- Carries children's clothes on hangers across a wardrobe; two are fitted in each, so 8,000 a year.
- Each end lies loose in a U-shaped socket, open above: seat 15.6 wide with a round bottom, 9.5 deep along the rail. The sockets' end faces are 777 apart.
- The board above is 80 over the bottom of the seats. Hooks need at least 40 of that free.
- It is dropped in from above, by hand, without tools.
- Load: 10 kg of clothes for years, and a child's tug of 250 N at the middle without lasting bend.
- Hooks slide along it daily, in a heated bedroom.

The tug settles the section: 250 x 775 / 4 = 48,400 N mm at the middle. Round steel tube, 15 x 1, would fit the seats but reach 335 N/mm², past the 235 at which S235 yields. Stock oval tube, 30 high, 15 wide and 1 thick, has a section modulus of 471 mm³ and sees 103 N/mm². It fits the same round-bottomed seats with 0.3 each side, and the seat keeps it upright.

At 30 high it leaves 50 above for hooks, which is also enough to lift the rail out. The length is 775: 1 mm of play at each end lets it drop in, and at least 7.5 still bears in either socket if it slides to one side. The tube is sawn square and chromed, so that hooks slide easily and don't wear through to rust.

The part in CadQuery (millimetres):

```python
"""Hanging rail."""

import cadquery as cq

WIDTH = 850
BOARD = 16
OVERHANG_END = 18
HALF = WIDTH / 2 - OVERHANG_END - BOARD  # half the inside width
RAIL_W = 15
RAIL_H = 30
RAIL_WALL = 1
SOCKET_PLATE = 2.5
RAIL_PLAY = 1  # at each end
RAIL_L = 2 * (HALF - SOCKET_PLATE - RAIL_PLAY)

rail = (
    cq.Workplane("YZ")
    .slot2D(RAIL_H, RAIL_W, 90)
    .slot2D(RAIL_H - 2 * RAIL_WALL, RAIL_W - 2 * RAIL_WALL, 90)
    .extrude(RAIL_L / 2, both=True)
)

result = rail
```
